A toothed rack lies on top of a router's gantry beam and needs a true surface under it. The beam is a welded steel tube that is not machined. There are 8 mm between its top and the rack's underside, of which 3 mm are reserved for a resin layer that takes up the tube's error.

Take the rack's pitch line as datum. The rack is 1375 long, and its back is 23.75 behind the line. Ten M6 screws at 140 pitch hold it, 14.5 behind the line. The pinion's shaft is 16 mm thick, with its axis 19.9 in front of the line. It ends 1.8 mm lower than the rack's underside and travels the whole length.

The drive pushes with 450 N along the rack, and 1,200 N at its peak. The rack must not rock on its base. 300 a year.

With 3 mm kept for resin, 5 mm remain for the part. A flat bar of S235, 1400 x 25 x 5, is sawn from stress-relieved stock and ground on both faces in one length. Grinding gives it an even thickness, but not straightness: held only at its ends, so thin a bar sags by about 9 mm under its own weight. It must therefore be held to a straightedge while the resin sets. That gives the straight surface that the welded tube lacks, and the resin then supports the bar everywhere.

Its width follows from what is on either side. At the back it stands 3.25 past the rack, so the rack's whole rear edge is supported. At the front it stops 2 behind the pitch line, about at the roots of the teeth. That leaves 14 to the pinion's shaft, which dips below the top of the bar as it passes.

These edges put the ten 6.6 holes exactly on the bar's middle line, so the clamping force is centred. The bar is 12.5 longer than the rack at each end.

The model, in FreeCAD:

```python
"""X rack seat."""

import FreeCAD as App
import Part
from FreeCAD import Vector

CLEAR = {3: 3.4, 4: 4.5, 5: 5.5, 6: 6.6, 8: 9, 10: 11, 12: 13.5}
RACK_W = 22
RACK_SINK = 6.5
RACK_HOLE_BACK = 14.5
X_RACK_HOLES = 10
RACK_HOLE_PITCH = 140
RACK_SEAT_T = 5
RACK_SEAT_Y = (-27, -2)
RACK_SEAT_L = 1400


def row(count, pitch, middle=0):
    return [middle + (k - (count - 1) / 2) * pitch for k in range(count)]


def block(x, y, z):
    """A box between two x, two y and two z."""
    return Part.makeBox(
        abs(x[1] - x[0]), abs(y[1] - y[0]), abs(z[1] - z[0]), Vector(min(x), min(y), min(z))
    )


def holes(spots, d, depth):
    """Holes that run from each spot into the work."""
    return [Part.makeCylinder(d / 2, depth, spot, Vector(0, 0, -1)) for spot in spots]


def rack_screws(count):
    return [Vector(x, -RACK_HOLE_BACK, RACK_W / 2 - RACK_SINK) for x in row(count, RACK_HOLE_PITCH)]


def x_rack_strip(low, high):
    strip = block((-RACK_SEAT_L / 2, RACK_SEAT_L / 2), RACK_SEAT_Y, (low, high))
    return strip.cut(holes(rack_screws(X_RACK_HOLES), CLEAR[6], 40))


seat = x_rack_strip(-RACK_SEAT_T, 0)

result = seat
Part.show(result)
```
